This is the body of a small bracelet clasp, 20,000 a year. Datum: the anchor bar's axis, x toward the catch bar, y away from the skin.

- Anchor bar: 1.5 mm diameter; the base swings on it.
- Catch bar: the same, seated near x 3.7, y 0.4. It enters from above and must stay seated under a 100 N pull along the band.
- Cover: turns on a 1.2 mm pin at x 5.7, y 0.4, held in this body by one pressed-in knurled end, 1.35 mm over its crests. Its knuckle and neck are 2.3 mm wide. When shut, its inner face passes 0.65 mm above the pin axis and rises at 11° toward the anchor.
- Cover's snap lip: a round of 1.05 mm radius, centred at x -2.39, y -0.99 when shut. It must snap in from above and stay there.

The end links leave 7.0 mm of width. Keep the skin side within 2 mm of the anchor axis. Sweat, sea water and bare skin apply.

Everything here is one section across the band, full of hooks and hollows, so I investment-cast it in 316L, grind the flanks to 6.85 mm and drill the two pin holes.

The groove does the holding. Its outer wall leans 30° toward the anchor, so a pull presses the bar down; the other wall slopes at 45° and guides the bar in. The shut cover closes the top.

Below the groove is a 1.1 mm floor. Next to it a 2.6 mm fork takes the cover's 2.3 mm neck. The two legs left there, 4.25 mm wide together, carry about 130 MPa at 100 N. This is the weak spot, and its inner corner needs a pull test.

The snap nose has a 0.3 mm round that touches the lip when shut. A steep 20° lead above it spreads the lip, and an undercut below holds it. The anchor bore is 1.6 mm, with the flat skin side 1.5 mm below its axis.

The part in FreeCAD (millimetres):

```python
"""Clasp base."""

from math import cos, radians, sin, sqrt, tan

import FreeCAD as App
import Part
from FreeCAD import Vector

WIDTH = 12
SIDE_W = 2.5
ROW_GAP = WIDTH - 2 * SIDE_W
END_PLAY = 0.15
CENTRE_W = ROW_GAP - END_PLAY
EDGE_R = 0.15  # tumbled and polished edges
LINK_H = 3
BAR_BORE = 1.6
ANCHOR_H, HEEL_R = 1.5, 0.5  # the anchor bar above the wrist side, and the rounded end beside it
HINGE_X, FORK_W, FORK_DEPTH = 5.7, 2.6, 1.5  # the gap between the lugs, and its depth from the hinge pin
HINGE_Y, LUG_R, HINGE_HOLE = 0.4, 1.25, 1.25
GROOVE_X, GROOVE_R, FLOOR_T = 3.7, BAR_BORE / 2, 1.1  # the catch bar's seat
GROOVE_Y = FLOOR_T + GROOVE_R - ANCHOR_H
HOOK_ANGLE, RAMP_ANGLE = 30, 45  # both walls lean toward the anchor, so a pull seats the bar
HOOK_Y, HOOK_R = 1.2, 0.2  # the hook's tip, just under the shut cover
COVER_L = 8.5
COVER_SLOPE = 11  # when shut: the nail tab stands above the end links
CURL_R = 0.65  # inside all bends
TAB_ANGLE, TAB_RETURN = 140, 2.5  # the nail tab is a fold, and so thicker than a flat one
NOSE_R, LEAD_ANGLE, UNDERCUT_ANGLE = 0.3, 20, 65  # the nose's crest, and its faces above and below


def polar(length, angle):
    return Vector(length * cos(radians(angle)), length * sin(radians(angle)), 0)


def slab(outline, width):
    """A closed outline in XY, extruded to a width centred on z = 0."""
    face = Part.Face(Part.Wire(outline))
    face.translate(Vector(0, 0, -width / 2))
    return face.extrude(Vector(0, 0, width))


TAB = polar(COVER_L, 180 - COVER_SLOPE)
NOSE = TAB + polar(-TAB_RETURN, TAB_ANGLE - COVER_SLOPE) + polar(CURL_R - NOSE_R, TAB_ANGLE - COVER_SLOPE + 90)


def base_body():
    """Lugs at the hinge, a sloping seat for the shut cover, the nose for its lip, and the catch bar's groove."""
    end, slope = HINGE_X + LUG_R, radians(COVER_SLOPE)
    seat_y = HINGE_Y + CURL_R / cos(slope) + (HINGE_X - GROOVE_X) * tan(slope)
    nose = NOSE + Vector(HINGE_X, HINGE_Y, 0)
    lead = nose + polar(NOSE_R, 180 - LEAD_ANGLE)
    undercut = nose + polar(NOSE_R, 180 + UNDERCUT_ANGLE)
    hollow = nose + polar(NOSE_R + HEEL_R, 180 + UNDERCUT_ANGLE)
    hollow_end = hollow + Vector(HEEL_R, 0, 0)
    heel = Vector(hollow_end.x, -ANCHOR_H, 0)

    # where the nose's upper face meets the seat
    lean = tan(radians(LEAD_ANGLE))
    crest_y = (seat_y + (GROOVE_X - lead.x + lead.y * lean) * tan(slope)) / (1 + lean * tan(slope))
    crest = Vector(lead.x + (crest_y - lead.y) * lean, crest_y, 0)
    lug_x = HINGE_X - sqrt(LUG_R**2 - (HOOK_Y - HINGE_Y) ** 2)

    corner = Vector(end, -ANCHOR_H, 0)
    lug_start = Vector(end, HINGE_Y, 0)
    lug_end = Vector(lug_x, HOOK_Y, 0)
    tip = Vector(GROOVE_X, HOOK_Y, 0)
    body = slab(
        [
            Part.Arc(lead, nose + polar(NOSE_R, 180 + (UNDERCUT_ANGLE - LEAD_ANGLE) / 2), undercut).toShape(),
            Part.Arc(undercut, hollow + polar(HEEL_R, UNDERCUT_ANGLE / 2), hollow_end).toShape(),
            Part.makePolygon([hollow_end, heel, corner, lug_start]),
            Part.Arc(lug_start, Vector(HINGE_X, HINGE_Y + LUG_R, 0), lug_end).toShape(),
            Part.makePolygon([lug_end, tip, Vector(GROOVE_X, seat_y, 0), crest, lead]),
        ],
        CENTRE_W,
    )

    bed = Vector(GROOVE_X, GROOVE_Y, 0)
    ramp = bed + polar(GROOVE_R, 180 + RAMP_ANGLE)
    hook = bed + polar(GROOVE_R, HOOK_ANGLE)
    ramp_end = ramp + polar(2 * LINK_H, 90 + RAMP_ANGLE)
    hook_end = hook + polar(2 * LINK_H, 90 + HOOK_ANGLE)
    groove = slab(
        [
            Part.Arc(ramp, bed + polar(GROOVE_R, 270 + (RAMP_ANGLE + HOOK_ANGLE) / 2), hook).toShape(),
            Part.makePolygon([hook, hook_end, ramp_end, ramp]),
        ],
        CENTRE_W,
    )
    body = body.cut(groove)

    ramp_top = ramp + polar(LINK_H, 90 + RAMP_ANGLE)
    for point, r in (
        (corner, LUG_R),
        (tip, HOOK_R),
        (ramp_top, HEEL_R),
        (crest, HEEL_R),
        (heel, HEEL_R),
    ):
        # only the edges along Z have their middle at z = 0
        edge = min(body.Edges, key=lambda e: e.CenterOfMass.distanceToPoint(point))
        body = body.makeFillet(r, [edge])
    return body


def fork_room(end):
    """The room between the lugs, out to x = end. The groove's floor runs out level into it."""
    x, floor = HINGE_X - FORK_DEPTH, GROOVE_Y - GROOVE_R
    points = [(x, -LINK_H), (end, -LINK_H), (end, LINK_H), (GROOVE_X, LINK_H), (GROOVE_X, floor), (x, floor)]
    return slab([Part.makePolygon([Vector(px, py, 0) for px, py in points + points[:1]])], FORK_W)


bores = [
    Part.makeCylinder(BAR_BORE / 2, CENTRE_W, Vector(0, 0, -CENTRE_W / 2)),
    Part.makeCylinder(HINGE_HOLE / 2, CENTRE_W, Vector(HINGE_X, HINGE_Y, -CENTRE_W / 2)),
]

base = base_body()
side_edges = [e for e in base.Edges if abs(e.CenterOfMass.z) > CENTRE_W / 2 - 1e-4]
base = base.makeFillet(EDGE_R, side_edges)
result = base.cut(fork_room(HINGE_X + 2 * LUG_R)).cut(bores)
Part.show(result)
```
